- The lower half of a vacuum gripper for cartons: it holds the suction cups and leads the vacuum to them all.
- Datum: the middle of the lid's underside.
- Lid: 270 x 120 mm, with a 1 mm rubber gasket and M4 clearance holes at x ±45 and ±128, y ±54.5. An air fitting hangs 21 mm below it in the middle.
- Twelve bellows cups, 40 mm across, each with a G1/4 stud 7 mm long and a 17 mm hexagon.
- Two ejector cartridges, thread M16 x 1.5 and 11 long, reaching 62 mm in from the body's outer face, 13 across. Their exhaust must blow outside.
- One G1/8 port for testing.
- Load: cartons of 21 kg, at least 400 x 300 mm; vacuum up to 75 kPa.
- It moves on a robot's wrist, so mass counts.
- Carton dust; hands touch it. 100 a year.

One chamber behind all the cups saves twelve hoses. It has to be tight, light and full of threads, so it is milled from 6061 flat bar in two set-ups; the ports in its walls are tapped afterwards.

The outline matches the lid, 270 x 120 mm. The cups stand in two rows of six, 44 mm apart, which leaves 4 mm between neighbours, and the rows are 78 mm apart. They cover 260 x 118 mm, inside the smallest carton.

The floor is 8 mm thick, so the cups' 7 mm studs thread in over their whole length. The walls are 11 mm: the ejectors' full thread length, and enough for the lid's M4, which are 11 mm deep on the wall's middle line. The pocket is 30 mm deep, so the air fitting ends 9 mm or more above the floor.

Both ejectors enter through one end wall, 28 mm either side of the middle, and blow out there. Vacuum presses lid and body together, so eight M4 are ample. Tumbling rounds the edges.

The model, in CadQuery:

```python
"""Gripper body. One vacuum chamber behind all the cups.
The origin is the middle of the body's underside, z up; the lid's underside lies at z = 38.8, on the gasket squeezed to 0.8."""

import cadquery as cq

PITCH = {4: 0.7}
G14, G18 = 13.16, 9.73  # ISO 228 G1/4 and G1/8: major diameter
GRIP_L = 270
GRIP_W = 120
GRIP_H = 38
GRIP_R = 4
GRIP_WALL, GRIP_FLOOR, GRIP_POCKET_R = 11, 8, 9
LID_SCREWS_X = (-128, -45, 45, 128)
CUP_PITCH = 44
CUP_ROWS = 78
CUPS_A_ROW = 6
EJECTOR_Y = 28
EJECTOR_Z = 22
EJECTOR_M = 16


def both(size, middle=0):
    return middle - size / 2, middle + size / 2


def rounded(length, width, r, height, z=0):
    return cq.Workplane("XY", origin=(0, 0, z)).rect(length, width).extrude(height).edges("|Z").fillet(r)


lid_spots = [(x, y) for x in LID_SCREWS_X for y in both(GRIP_W - GRIP_WALL)]
lid_top = cq.Workplane("XY", origin=(0, 0, GRIP_H))
lid_threads = lid_top.pushPoints(lid_spots).circle(4 / 2).extrude(-11)
lid_drills = lid_top.pushPoints(lid_spots).circle((4 - PITCH[4]) / 2).extrude(-(11 + 3 * PITCH[4]))

cups = cq.Workplane("XY").rarray(CUP_PITCH, CUP_ROWS, CUPS_A_ROW, 2).circle(G14 / 2).extrude(GRIP_FLOOR)

ejectors = (
    cq.Workplane("YZ", origin=(GRIP_L / 2, 0, EJECTOR_Z))
    .pushPoints([(-EJECTOR_Y, 0), (EJECTOR_Y, 0)])
    .circle(EJECTOR_M / 2)
    .extrude(-GRIP_WALL)
)

side_port = (
    cq.Workplane("XZ", origin=(25 - GRIP_L / 2, GRIP_W / 2, EJECTOR_Z))
    .circle(G18 / 2)
    .extrude(GRIP_WALL)
)

body = (
    rounded(GRIP_L, GRIP_W, GRIP_R, GRIP_H)
    .cut(rounded(GRIP_L - 2 * GRIP_WALL, GRIP_W - 2 * GRIP_WALL, GRIP_POCKET_R, GRIP_H, GRIP_FLOOR))
    .cut(lid_threads)
    .cut(lid_drills)
    .cut(cups)
    .cut(ejectors)
    .cut(side_port)
)

result = body
```
